Design the cover over the works of a 1 mg balance; it also carries the glass draught shield. Origin: bench level on the pan's axis, y rearward, mm.

Base: 3.5 mm screws from below at (±81, −90), (±81, 46), bearing at z 58.

Shield: stands at z 77, x ±92.5, y −89 to 100; M3 thumb screws at (±50, −71), (±50, 75). Inside it lies a thin floor plate, underside z 82.7, which takes 33.5 N when someone presses the pan.

Pan support: neck 11 across on the axis, hood underside z 90.5; both sink 4 and must touch nothing.

Earth spring: 5 wide, rises at (−30, −8).

Front, sloping 18°: a 1 mm fascia, glued on; behind it a display with 138 × 62 rim and a standby key, 11 × 15; and a level, 14 across, kept horizontal.

Rear: sockets at x −46, −22, 28, already on the base.

20 ml spilt over 132 × 128 must stay out. Bench space 250 × 350. Ethanol wipes. 4,000 a year.

This cover has to keep a spill out, back the floor plate and seat the display, so it needs ribs, collars and pockets. I mould it in PBT-GF30 with a 3 mm wall, which forms them all in one piece and stands ethanol.

20 ml over 132 × 128 mm is 1.2 mm deep. The pan's opening has a collar 9 mm high, and the earth spring's hole a lip of 4.5 mm. The collar's 16 mm bore leaves over 2 mm round the neck, and its top stays 0.5 mm below the hood when that has sunk 4 mm.

A ring of ribs, about 100 mm across, ends 0.3 mm under the floor plate and backs it when the pan is pressed. Four gaps let liquid out of the ring.

The display's rim rests in a pocket round a 131 × 56.4 mm opening. The level has its own horizontal cup. The socket openings run out through the lower edge, so the housing can be lowered over the sockets.

CAD program (FreeCAD, mm):

```python
"""Housing."""

import math

import FreeCAD as App
import Part
from FreeCAD import Vector

ROOT = 0.8  # radius at the roots of ribs and bosses
WALL, DECK, FRONT, REAR = 3, 77, -198, 119
FLANK = [(109.5, 15), (108.2, 45), (105.2, 76)]  # x, z of the crowned side
FRONT_R, FRONT_Z, REAR_R, REAR_Z, LEAN = 440, 26, 665, 17, (9, 11)  # bowed ends, leaning in
ARCH = [(-205, 24), (-183, 30.5), (-150, 40), (-115, 47.5), (-80, 50), (-40, 47.5), (13, 38.5), (60, 28.5), (125, 15.5)]  # y, z of the lower edge
SHOULDER_X, SHOULDER = 93.5, [(-125, 2), (125, 22)]  # y, and its fall over 20 mm
SLOPE, SLOPE_AT = 18, (0, -182, 48.5)
PANEL = App.Placement(Vector(*SLOPE_AT), App.Rotation(Vector(1, 0, 0), SLOPE))
FASCIA_T, FASCIA_LOW, FASCIA_HIGH = 1, (107, 1.5, -13), (105, 67, 78)  # half width, corner, crown
SCREEN, SCREEN_AT, SCREEN_RIM, RIM_T = (130, 54), 31.5, 4, 1.5
LEVEL_D = 14
LEVEL_AT = (86.5, -136, 52)
KEY, KEY_AT = (11, 15, 2), (-77.5, 8)  # touch pad of the standby key, behind the fascia
COLLAR_D, COLLAR_BORE, COLLAR_TOP = 21, 16, 86  # spill collar
BACKING = (49, 51)  # radii of the ribs under the floor plate
EARTH_AT = (-30, -8)
EARTH_HOLE = 8
PILLARS, PILLAR_TOP = [(s * 81, y) for s in (1, -1) for y in (-90, 46)], 58
PORTS = {"power": (-46, 13, 37), "usb": (-22, 15, 31), "serial": (28, 34, 40)}  # x, width, top for DC jack 5.5, USB-C and D-sub 9
PLATE_Z = 82.7
FRAME_HOLES, INSERT = [(s * 50, y) for s in (1, -1) for y in (-71, 75)], 4  # thumb screws in M3 inserts


def middle(edge):
    """The point halfway along an edge."""
    return edge.valueAt(edge.getParameterByLength(edge.Length / 2))


def block(xs, ys, z0, z1, draft):
    """A rectangle at z0, drawn to z1; it narrows by the draft, or widens if that is negative."""
    d = abs(z1 - z0) * math.tan(math.radians(draft))
    low = xs[0], xs[1], ys[0], ys[1]
    high = xs[0] + d, xs[1] - d, ys[0] + d, ys[1] - d
    if z1 < z0:
        low, high = high, low
    # a wedge tapers along y, so it is made lying down and then stood up
    wedge = Part.makeWedge(low[0], min(z0, z1), -low[3], -high[3], high[0],
                           low[1], max(z0, z1), -low[2], -high[2], high[1])
    return wedge.rotated(Vector(0, 0, 0), Vector(1, 0, 0), 90)


def boss(places, d, z0, z1, draft=1.0):
    """Round bosses or cored holes, d across at z0, widening toward z1."""
    radii = d / 2, d / 2 + abs(z1 - z0) * math.tan(math.radians(draft))
    low, high = radii if z1 > z0 else radii[::-1]
    return [Part.makeCone(low, high, abs(z1 - z0), Vector(x, y, min(z0, z1))) for x, y in places]


def bowed(y, z, radius, lean):
    """All that lies behind a bowed end face, which passes through y at height z."""
    out = 1 if y > 0 else -1
    slope = math.tan(math.radians(lean))
    return Part.makeCone(radius + z * slope, radius + (z - 90) * slope, 90, Vector(0, y - out * radius, 0))


def flanked(flank, inset):
    """All that lies between two crowned sides."""
    right = [Vector(x - inset, -220, z) for x, z in flank]
    left = [Vector(-p.x, p.y, p.z) for p in right]
    top = Part.makePolygon([right[2], Vector(right[2].x - 1, -220, 85), Vector(1 - right[2].x, -220, 85), left[2]])
    edges = [Part.Arc(*right).toShape()] + top.Edges
    edges += [Part.Arc(*left[::-1]).toShape(), Part.LineSegment(left[0], right[0]).toShape()]
    return Part.Face(Part.Wire(edges)).extrude(Vector(0, 440, 0))


def below_arch():
    """All that lies under the housing's lower edge."""
    points = [Vector(0, y, z) for y, z in ARCH]
    curve = Part.BSplineCurve()
    curve.interpolate(points)
    rest = Part.makePolygon([points[-1], Vector(0, 170, points[-1].z), Vector(0, 170, -50),
                             Vector(0, -250, -50), Vector(0, -250, points[0].z), points[0]])
    side = Part.Face(Part.Wire([curve.toShape()] + rest.Edges))
    return side.extrude(Vector(150, 0, 0)).fuse(side.extrude(Vector(-150, 0, 0)))


def housing_body(inset):
    angle = math.radians(SLOPE)
    rise = math.tan(angle)
    top, nose = DECK - inset, SLOPE_AT[2] - 1.2 * inset

    # side view, with a radius of 30 between the slope and the deck
    corner = SLOPE_AT[1] + (top - nose) / rise
    run = 30 * math.tan(angle / 2)
    start = Vector(-120, corner - run * math.cos(angle), top - run * math.sin(angle))
    mid = Vector(-120, corner + run - 30 * math.sin(angle / 2), top - 30 + 30 * math.cos(angle / 2))
    end = Vector(-120, corner + run, top)
    rest = Part.makePolygon([end, Vector(-120, 130, top), Vector(-120, 130, 16), Vector(-120, -215, 16),
                             Vector(-120, -215, nose + (-215 - SLOPE_AT[1]) * rise), start])
    side = Part.Face(Part.Wire([Part.Arc(start, mid, end).toShape()] + rest.Edges))
    body = side.extrude(Vector(240, 0, 0))

    body = body.common(flanked(FLANK, inset))
    body = body.common(bowed(FRONT + inset, FRONT_Z, FRONT_R - inset, LEAN[0]))
    body = body.common(bowed(REAR - inset, REAR_Z, REAR_R - inset, LEAN[1]))
    for s in (1, -1):
        x = SHOULDER_X - inset / 3
        wires = []
        for y, fall in SHOULDER:
            a = Vector(s * (x - 2), y, top + fall / 10)
            b = Vector(s * (x + 20), y, top - fall)
            c = Vector(s * (x + 20), y, top + 5)
            wires.append(Part.makePolygon([a, b, c, a]))
        body = body.cut(Part.makeLoft(wires, True, True))
    if not inset:
        crease = [e for e in body.Edges if e.Length > 150 and abs(middle(e).x) > 100 and middle(e).z > 60]
        body = body.makeFillet(5, crease)  # crease of the shoulder
        body = body.makeFillet(3, [e for e in body.Edges if abs(middle(e).x) > 100 and middle(e).y < -170])
    return body


def fascia_outline(grow):
    arcs = []
    for x, y, crown in (FASCIA_LOW, FASCIA_HIGH):
        bow = crown - y
        radius = (x ** 2 + bow ** 2) / (2 * bow)  # negative where the arc bows down
        centre = crown - radius
        radius += math.copysign(grow, bow)
        x += grow
        y = centre + math.copysign(math.sqrt(radius ** 2 - x ** 2), bow)
        arcs.append((Vector(-x, y, 0), Vector(0, centre + radius, 0), Vector(x, y, 0)))
    a, b = arcs
    return Part.Face(Part.Wire([
        Part.Arc(*a).toShape(),
        Part.LineSegment(a[2], b[2]).toShape(),
        Part.Arc(*b[::-1]).toShape(),
        Part.LineSegment(b[0], a[0]).toShape(),
    ]))


def panel_patch(width, length, depth, at=SCREEN_AT):
    patch = Part.makePlane(width, length, Vector(-width / 2, at - length / 2, -depth))
    return patch.transformed(PANEL.toMatrix())


def housing_room(inset):
    """The inside, with round corners; the wall is thicker round the display."""
    patch = panel_patch(SCREEN[0] + 16, SCREEN[1] + 36, 5, SCREEN_AT - 10)
    room = housing_body(inset).cut(patch.extrude(Vector(0, 0, 5)))
    edges = []
    for e in room.Edges:
        c = middle(e)
        if c.z > REAR_Z and (abs(c.x) > 80 or not FRONT + 8 < c.y < 90):
            edges.append(e)
    return room.makeFillet(WALL / 2, edges)


def make_housing():
    width, length = SCREEN
    body = housing_body(0)
    housing = body.fuse([
        block((x - w / 2 - 2, x + w / 2 + 2), (REAR - 12, REAR - 1.5), top + 2, 16, -3)
        for x, w, top in PORTS.values()
    ])  # drip hoods
    housing = housing.cut(housing_room(WALL))
    housing = housing.cut(below_arch())

    cup = Part.makeCone(LEVEL_D / 2 + 2.3, LEVEL_D / 2 + 2.6, 18, Vector(*LEVEL_AT) - Vector(0, 0, 2.4))
    housing = housing.fuse(cup.common(body))  # cup of the level

    seat = fascia_outline(5).translated(Vector(0, -4.7, -FASCIA_T)).transformed(PANEL.toMatrix())
    housing = housing.cut(seat.extrude(Vector(0, 0, 4)))  # seat of the fascia
    pocket = panel_patch(width + 2 * SCREEN_RIM + 1, length + 2 * SCREEN_RIM + 1.6, FASCIA_T + RIM_T)
    housing = housing.cut(pocket.extrude(Vector(0, 0, 3)))  # pocket of the display
    housing = housing.cut(panel_patch(width + 1, length + 2.4, 2).extrude(Vector(0, 0, -4)))
    key = panel_patch(KEY[0] + 0.6, KEY[1] + 2.4, 0, KEY_AT[1]).translated(Vector(KEY_AT[0], 0, 0))
    housing = housing.cut(key.extrude(Vector(0, 0, -8)))
    housing = housing.cut(boss([LEVEL_AT[:2]], LEVEL_D + 0.2, LEVEL_AT[2], DECK, 0.5))

    ribs = boss([(0, 0)], 2 * BACKING[1], PLATE_Z - 0.3, DECK)[0]  # it backs the floor plate under an overload
    ribs = ribs.cut(boss([(0, 0)], 2 * BACKING[0], DECK, PLATE_Z))
    for xs, ys in (((-60, 60), (-6, 6)), ((-6, 6), (-60, 60))):  # gaps, so that it holds no spill
        ribs = ribs.cut(block(xs, ys, DECK, PLATE_Z, -1))
    housing = housing.fuse(
        ribs.Solids
        + boss([EARTH_AT], EARTH_HOLE + 4, PLATE_Z - 1.2, DECK)
        + boss([(0, 0)], COLLAR_D, COLLAR_TOP, DECK)
        + boss(PILLARS, 7.4, PILLAR_TOP, DECK - 1, 0.5)
        + boss(FRAME_HOLES, 2 * INSERT, DECK - 7.5, DECK - 1)
    ).removeSplitter()

    for z in (DECK, DECK - WALL):  # roots of ribs and bosses
        deck = max((f for f in housing.Faces if abs(f.CenterOfMass.z - z) < 0.01), key=lambda f: f.Area)
        outer = deck.OuterWire
        housing = housing.makeFillet(ROOT, [e for wire in deck.Wires if not wire.isSame(outer) for e in wire.Edges])

    housing = housing.cut(boss([EARTH_AT], EARTH_HOLE, PLATE_Z - 1.2, DECK - WALL))
    housing = housing.cut(boss([(0, 0)], COLLAR_BORE, COLLAR_TOP, DECK - WALL))
    housing = housing.cut(boss(PILLARS, 2.7, DECK - WALL, PILLAR_TOP, 0.5))
    housing = housing.cut([Part.makeCylinder(INSERT / 2, 5.5, Vector(x, y, DECK - 5.5)) for x, y in FRAME_HOLES])
    return housing.cut([
        block((x - w / 2, x + w / 2), (REAR - 12, REAR + 2), top, 14, -3)
        for x, w, top in PORTS.values()
    ])


result = make_housing()
Part.show(result)
```
